A lidar looks out of a horizontal slot under a delivery robot's deck, and the slot needs a back wall that hides the wiring and keeps dust off it. With the origin under the middle of the robot, x left and y to the rear, the lidar's axis is at (0, -268). It sees 270 degrees and is blind in the 90 degrees that face the rear; none of its view may be lost. Its base reaches back to y -242.

The slot's floor is a steel plate at z 141. The deck above lifts off: its rim runs round the outside and ends at z 178, and inside the rim its plate lies at z 207, with a channel under it, 150 mm wide and open below, whose web has its underside at z 204 and whose flanges reach down to z 185. Two fixed beams, each open on its outer side, cross over the wall with their undersides at z 178, and four cables pass over it at z 189 to 196. The wall has to meet the body's sides at x ±225, y -42. Leave as much room behind it as the view allows. There is no load; 300 are made a year.

The blind quarter decides the shape. A straight wall at y -195 out to both sides would hide atan(225 / 73) = 72 degrees on each side of straight back, 144 in all instead of 90. So the wall has a flat middle, 144 mm wide at y -195, and two wings that run back at 45 degrees to the body's sides. The wings lie parallel to the edges of the view and 0.7 mm inside the blind sector, which gives the wiring nearly all the room there is.

It is one strip of 1.5 mm DC01, laser cut, folded twice by 45 degrees and welded to the plate below. A fold that is 1 degree short brings the end of a 216 mm wing 3.8 mm forward, into the view, so a jig holds the wings to their line while they are welded. At 35 mm high it ends at z 176, 2 mm under the rim and the beams, so the deck comes off without touching it. But inside the rim the steel leaves 31 mm open under the deck's plate, where dust would get over to the wiring. So a strip of soft foam, 10 mm thick and 50 mm high, is glued to the wall's rear face after painting, from z 159 to z 209, and the plate squeezes it by 2 mm. It is slit for the channel's flanges and stands up between them to the web, which squeezes it by 5 mm. It is cut out round the beams and slit from above for the cables, and above the wall its ends run on to the rim, 3.5 mm outside the body's sides. A notch in its lower edge, 20 mm wide and 10 mm high at x -45, clears a cable that rises 6 mm behind the wall. The beams' designer is asked for a block of the same foam in each beam, 33 mm wide, 28 mm high and 20 mm long, glued in at y -100: it meets the strip and closes the beam's open side.

The part in build123d (millimetres):

```python
"""Slot wall."""

from build123d import *

COVER_T = 1.5
BODY_W = 450
BAND_TOP = 141
SLOT_X, SLOT_Y, SLOT_TOP = 72, -195, 176  # the wall behind the lidar lies in its blind 90 degrees
SLOT_END = SLOT_Y + BODY_W / 2 - SLOT_X + COVER_T


def mirrored(points):
    """A polyline and its mirror image, as one run from one side to the other."""
    return [*points, *[(-u, v) for u, v in points[::-1]]]


def beside(points, d):
    """The same polyline, d to its left."""
    ways = [(Vector(b) - Vector(a)).normalized() for a, b in zip(points, points[1:])]
    normals = [Vector(-w.Y, w.X) for w in ways]
    return [tuple(Vector(p) + (m + n) * (d / (1 + m.dot(n))))[:2] for p, m, n in zip(points, [normals[0], *normals], [*normals, normals[-1]])]


def strip(points, t, r=None):
    """Section of a sheet t thick that lies to the left of a polyline, bent at the inside radius r, or at one of r in each corner."""
    radii, other = r if isinstance(r, tuple) else [r or t] * len(points), beside(points, t)
    with BuildSketch() as section:
        Polygon(*points, *other[::-1], align=None)
        for before, corner, after, twin, r in zip(points, points[1:], points[2:], other[1:], radii):
            left = (Vector(corner) - Vector(before)).cross(Vector(after) - Vector(corner)).Z > 0
            fillet(section.vertices().sort_by_distance(corner)[0], r + t if left else r)
            fillet(section.vertices().sort_by_distance(twin)[0], r if left else r + t)
    return section.sketch


with BuildPart() as wall:  # a foam strip on its rear face closes the 31 up to the deck's plate
    extrude(Pos(Z=BAND_TOP) * strip(mirrored([(-BODY_W / 2, SLOT_END - COVER_T), (-SLOT_X, SLOT_Y)]), COVER_T), amount=SLOT_TOP - BAND_TOP)

result = wall.part
```
